To clean a vacuum pump's silencer, its exhaust line must part at a bolted joint, and this is the half that stays on the pipe. From the centre of the sealing face, the mating flange brings an O-ring of 3 mm cord in a groove from 25 to 33 mm diameter, and two M6 × 16 bolts 48 mm apart that pass through 8 mm of flange and a 0.7 mm washer and are turned from that side only. A 25.4 × 1.5 mm stainless pipe leaves at the back; 17 mm below the axis the joint dips into a floor opening 76 mm wide that reaches 14 mm behind the sealing face. Gas may reach 1 bar, and 1,500 are made a year.

Nobody can hold a nut behind this joint, so the flange carries the threads itself. The bolts reach 7.3 mm into it, and an 8 mm plate gives them that full length.

The face stays plain, since the groove is in the other half. Around the pipe's 22.4 mm bore there is flat metal from the O-ring's groove outward to the threads, which start at 21 mm radius, 4.5 mm outside it.

The outline is 64 x 38 mm with 10 mm corners. That leaves 5 mm beyond each thread, and 6 mm to the floor opening at each end and behind, so the pipe can sway. Gas at 1 bar pushes with only about 90 N over the groove, so two bolts are enough.

It is laser-cut from 304 plate, then drilled and tapped in a jig. Plate this thick comes hot-rolled, too rough for an O-ring to seal gas on, so the sealing face is skimmed to Ra 1.6 µm; a cut of up to 0.3 mm leaves 7.7 mm, still more than the bolts reach. The pipe butts on the back and is welded round.

The model, in OpenSCAD:

```openscad
// Tail flange.

$fn = 96;

eps = 0.01;

tail_d = 25.4;
tail_wall = 1.5;
tail_bore = tail_d - 2 * tail_wall;
tail_flange = [64, 38, 8];
tail_flange_bolts = 48;
tail_flange_screws = [for (side = [-1, 1]) [side * tail_flange_bolts / 2, 0]];
corner_r = 10;

screw_hole = 6;

// A pad that rises from z = 0, the sealing face, centred in x and y, its corners rounded about z.
module block(size, r) {
    linear_extrude(size.z)
        offset(r = r)
            square([size.x - 2 * r, size.y - 2 * r], center = true);
}

module drill(d, depth, places = [[0, 0]]) {
    for (p = places)
        translate([p.x, p.y, -eps])
            cylinder(d = d, h = depth + 2 * eps);
}

difference() {
    block(tail_flange, corner_r);
    drill(tail_bore, tail_flange.z);
    drill(screw_hole, tail_flange.z, tail_flange_screws);
}
```
